A cylinder's rear cover screws into its tube on an M52 x 1 thread and must come tight at a set angle, within 2 degrees, so that its air ports line up with those in front. Timing errors in the threads add up to 0.12 mm either way along the axis.

Design the piece that goes between the tube's end and the cover's shoulder to take this up. The nominal gap is 0.3 mm. The piece slips over a 52.9 mm land. The tube's end face runs from 54.2 to 57.4 mm in diameter, and its outside is 58 mm, which nothing may pass. The joint is tightened to 80 N m, and the O-ring seals elsewhere. Oil, damp and weld spatter reach the seam. 4,000 cylinders a year.

One turn of the thread is 1 mm, so 0.01 mm of thickness turns the cover 3.6 degrees. Grades 0.01 mm apart would leave up to 1.8 degrees, and so only 0.2 degrees, or 0.0006 mm, for error in the shim itself: too coarse. Shims measured to 0.001 mm and stocked at most 0.005 mm apart leave 0.9 degrees, and 0.4 for the measuring: 1.3 in all, inside the limit. Grades from 0.15 to 0.45 mm cover the timing errors with a little over; the middle one is 0.3 mm.

The piece is a flat ring. Its 53.1 mm bore clears the land by 0.1 mm all round, and its 57.6 mm outside covers the tube's end face without standing past the tube.

Precision foil in 304 stainless doesn't rust in the seam, but its thickness can be out by 0.005 mm or more, which alone turns the cover 1.8 degrees. So each shim is deburred, measured and marked with its true thickness, and is chosen by that. Laser cutting makes every grade from one outline with no tool. Tightening presses with about 80 / (0.2 × 0.052) = 7.7 kN on 280 mm², or 27 MPa, which the foil bears easily.

The part in FreeCAD (millimetres):

```python
"""Clocking shim."""

import FreeCAD as App
import Part
from FreeCAD import Vector

SHIM, SHIM_BORE, SHIM_D = 0.3, 53.1, 57.6

disc = Part.makeCylinder(SHIM_D / 2, SHIM)
bore = Part.makeCylinder(SHIM_BORE / 2, SHIM + 2, Vector(0, 0, -1))
shim = disc.cut(bore)

result = shim
Part.show(result)
```
